A 2.5 kg battery pack lies in the base of an indoor robot. It needs something at each end to keep it from sliding and rattling between two upright posts.

- Battery end face: 126 mm wide, 78 mm high, all edges rounded to 4 mm.
- Post: a hexagon bar, 8 mm across flats, upright at the middle of that face and taller than it. One flat faces the battery, 3.5 mm away.
- Load: about 2 N along the battery when the robot stands across a 1:12 ramp, plus jolts from door sills.
- It must take up small differences in pack length and must not mark the pack's wrapping.
- It stays with the battery when that is lifted out.
- 120 a year.

With only 2 N to hold, the job is to fill the gap under light pressure. Foam does that and forgives a pack that is slightly long or short. I use 5 mm sheet: in the 3.5 mm gap it is squeezed by 30%, enough to stay tight without pushing hard on the cells.

The pad is 70 mm long and stands upright, which is exactly the flat part of the 78 mm face between its 4 mm rounds, so no end peels off a curve. It is 30 mm wide, far wider than the post, so it needs no careful placing and has plenty of area for the glue that holds it on the battery. The corners are rounded to 4 mm so that they don't lift. A laser cuts it from sheet without any tool.

The part in CadQuery (millimetres):

```python
"""Battery end pad."""

import cadquery as cq

FOAM_T = 5
PAD_W = 30
END_PAD_L = 70

result = (
    cq.Workplane("XY")
    .rect(END_PAD_L, PAD_W)
    .extrude(FOAM_T)
    .edges("|Z")
    .fillet(4)
)
```
